- Turns 40° to open and close all three poles of a vacuum circuit breaker, 10,000 times.
- Datum: the shaft's middle. Steel levers with 25.2 mm bores sit at 0, ±210, -40 and +249 mm, and must never slip.
- Needle bearings for 20 mm journals, without inner rings, lie from 258 to 274 mm on each side. Their cups' inner faces, at 258 mm, locate the shaft endwise.
- The shaft is lifted in between fixed rings 552 mm apart; the cups follow from outside.
- Bronze half-saddles, 25.1 mm wide, hold it down at ±77 mm.
- Closed: 2.6 kN upward at each pole (0 and ±210 mm), and 0.9 kN more at -210 mm. Bending must not use up the contacts' 3.7 mm of spring travel.
- Opening: a damper at +259 mm brakes with an estimated 3.2 kN × 51 mm = 163 N m, still to be tested.
- 1500 a year.

The needles run directly on the journals, which must be hard, while the levers are welded on, which needs low carbon. Case-hardening steel 16MnCr5 offers both, provided that only the journals are carburised: under the levers, a carburised surface would crack at the welds. The lever at +249 mm also sits so close to its journal that welding would soften it if it were already hard. So the shaft is turned, carburised with all but the journals masked, and cooled slowly. Then the levers are welded on, and last the journals are induction-hardened to about 60 HRC and ground.

It is 25 mm thick between its shoulders and 549 mm long overall, so it passes between the rings with 3 mm to spare. The shoulders stand at ±257.5 mm, which leaves 0.5 mm of end play at each cup. The journals are 19.96 mm thick and 17 mm long, enough to cover the needles.

**Bending:** the worst place is the pole at -210 mm, between saddle and bearing. Taken as a simple beam, 3.5 kN × 133 × 56 / 189 mm = 138 N m, or about 90 MPa.

**Stiffness:** the same pole lifts the shaft by 3500 × 133² × 56² / (3 × 210,000 × 19,175 × 189) = 0.09 mm, which hardly touches the 3.7 mm of spring travel.

**Torsion:** the damper's 163 N m gives 53 MPa.

The model, in CadQuery:

```python
"""Main shaft."""

import cadquery as cq

MAIN_D = 25
JOURNAL_D = 20
MAIN_SHOULDER_Y = 257.5
NEEDLE_L = 16

end, r = MAIN_SHOULDER_Y + NEEDLE_L + 1, JOURNAL_D / 2 - 0.02

result = (
    cq.Workplane("XY")
    .circle(r)
    .extrude(end, both=True)
    .faces("<Z or >Z")
    .chamfer(1)
    .union(cq.Workplane("XY").circle(MAIN_D / 2).extrude(MAIN_SHOULDER_Y, both=True))
)
```
